The drive leg of a farm robot has a 52 mm service hole through its 6 mm aluminium wall, which must be shut against hosing and keep grease in, yet open in seconds when a fitter needs the shaft's end bolt. Measured inward from the wall's outer face, that bolt's head, 18.5 mm over its corners, begins at 3.6 mm on the hole's axis, its 34 mm washer begins at 10, and a moving chain passes across the hole's edge at 10. The yearly need is 2,000.

A soft plug seals by its own squeeze and needs no screws, so I mould it in TPE.

Its neck is 52.6 mm across, so the hole squeezes it by 0.3 mm all round. Behind the wall a bead of 53.4 mm snaps out and holds it. Outside, a 72 mm flange covers 10 mm of wall round the hole and gives the fitter an edge to lift.

The plug is hollow, with a skirt just under 3 mm thick, so that the bead can fold inward as it goes through. The hollow also clears the bolt's head by 5.6 mm. The skirt ends 9 mm behind the outer face, 1 mm before the chain. One 2 mm longer would rub.

The mould parts under the flange, and the skirt's inside opens slightly toward its end, so that the core draws.

The model, in CadQuery:

```python
"""Pivot cap. z = 0 is the wall's outer face and z runs outward, so what lies inward of that face has a negative z."""

import cadquery as cq

CASE_FLOOR = 6
CAP_D, CAP_HOLE = 72, 52

CAP_NECK = CAP_HOLE / 2 + 0.3  # squeezed in its hole by a ninth of its wall
CAP_PROFILE = [(0, 2), (CAP_HOLE / 2 - 2.5, 2), (CAP_HOLE / 2 - 2.3, -9), (CAP_HOLE / 2 - 0.5, -9), (CAP_NECK + 0.4, -CASE_FLOOR - 0.6), (CAP_NECK, -CASE_FLOOR), (CAP_NECK, 0),
               (CAP_D / 2, 0), (CAP_D / 2 - 0.1, 3), (CAP_D / 2 - 1.5, 4.5), (CAP_D / 2 - 4, 4.5), (CAP_D / 2 - 5, 3.5), (CAP_HOLE / 2 + 2, 3.5), (CAP_HOLE / 2, 4.5), (0, 4.5)]

cap = cq.Workplane("XZ").polyline(CAP_PROFILE).close().revolve(360, (0, 0), (0, 1))

result = cap
```
